Two identical pieces, face to face, form the piston of a 50 mm air cylinder. Please design that piece; we need 60,000 a year.

The datum is the face where the two meet, and each is 11 mm long. They share a ring magnet of 43 x 31 x 5 mm and an acetal guide band, 46.9 mm inside, 49.9 mm outside and 7.8 mm wide, both centred on that face. Each piece also holds one lip seal, 50 x 42 x 4 mm, open toward its outer end, and an O-ring 13 x 1.5 that seals on the 12.96 mm rod stem.

A 24 mm plug clamps each outer face with 9 kN. Air pushes with up to 2,356 N, and the outer face lands with up to 6.9 kN on a polyurethane buffer between 28 and 36 mm diameter. The band has to touch the bore before the metal does. Moving mass should be low.

The switches outside must sense the magnet, so the metal round it has to be non-magnetic; aluminium 6061-T6 is also light. The piece is turned from bar in two chuckings, the magnet's groove included.

- The groove is 2.6 mm deep, so two halves enclose the 5 mm magnet with 0.2 mm to spare. The hubs inside it meet and carry the clamping force.
- The rim outside the magnet is 46.85 mm across and 4 mm long. Two rims back the guide band over its whole width.
- The body is 49.2 mm, 0.4 mm a side from the bore, so the band bears first.
- The lip seal's groove is 42 mm at its floor and 4.5 mm wide, which leaves the 4 mm seal free to move.
- A 15.4 mm recess, 2 mm deep in the outer face, squeezes the O-ring from 1.5 to 1.22 mm. The plug closes it.
- Under the plug the pressure is 9,000 / 251 = 36 MPa.

CAD program (FreeCAD, mm):

```python
"""Piston half. Stands on the face where the two halves meet; their rims close over the magnet and back the guide band across its width."""

import FreeCAD as App
import Part
from FreeCAD import Vector

STROKE = 100
BODY_L = 106 + STROKE  # between the mounting faces
CAP_L = 33
BARREL_L = BODY_L - 2 * CAP_L
BREAK, SMALL_BREAK = 0.4, 0.3  # chamfers of edges and mouths
SPIGOT_L = 7
BUFFER = 2  # the cushion rings stand so far out of the spigots; they give 0.4 at 6 bar and 0.75 at 12, within the stroke's +2/0 of ISO 15552
PISTON_L = BARREL_L - 2 * (SPIGOT_L + BUFFER) - STROKE
HALF_L = PISTON_L / 2
PISTON_D = 49.2
STEM_BORE = 13
LIP_GROOVE_D, LIP_GROOVE_W, LIP_GROOVE_AT = 42, 4.5, 5.2
BAND_BORE = 46.9
BAND_W = 7.8
BAND_SEAT_D, BAND_SEAT_L = BAND_BORE - 0.05, BAND_W / 2 + 0.1  # on its seat the band has 0.15 of play, so it bears before the rod cocks in the bush
MAGNET_D, MAGNET_BORE, MAGNET_T = 43, 31, 5
HUB_D, HUB_L, RIM_BORE = MAGNET_BORE - 0.2, MAGNET_T / 2 + 0.1, MAGNET_D + 0.4  # the magnet lies between hub and rim, under the band's seat
STEM_GROOVE_D, STEM_GROOVE_L = 15.4, 2  # for O-ring 13 x 1.5


def ring_section(*points):
    """Half the section of a round piece, from (radius, z) points."""
    corners = [Vector(r, 0, z) for r, z in points]
    return Part.Face(Part.makePolygon(corners + corners[:1]))


hub, seat = HUB_D / 2, BAND_SEAT_D / 2
bore, groove = STEM_BORE / 2, STEM_GROOVE_D / 2
half = ring_section(
    (bore + SMALL_BREAK, 0), (hub - BREAK, 0), (hub, BREAK), (hub, HUB_L), (RIM_BORE / 2, HUB_L), (RIM_BORE / 2, 0),  # magnet's groove
    (seat - SMALL_BREAK, 0), (seat, SMALL_BREAK), (seat, BAND_SEAT_L), (PISTON_D / 2, BAND_SEAT_L),  # band's seat
    (PISTON_D / 2, LIP_GROOVE_AT), (LIP_GROOVE_D / 2, LIP_GROOVE_AT), (LIP_GROOVE_D / 2, LIP_GROOVE_AT + LIP_GROOVE_W), (PISTON_D / 2, LIP_GROOVE_AT + LIP_GROOVE_W),
    (PISTON_D / 2, HALF_L - BREAK), (PISTON_D / 2 - BREAK, HALF_L),
    (groove + SMALL_BREAK, HALF_L), (groove, HALF_L - SMALL_BREAK), (groove, HALF_L - STEM_GROOVE_L),  # O-ring's groove
    (bore, HALF_L - STEM_GROOVE_L), (bore, SMALL_BREAK),
).revolve(Vector(0, 0, 0), Vector(0, 0, 1), 360)

result = half
Part.show(result)
```
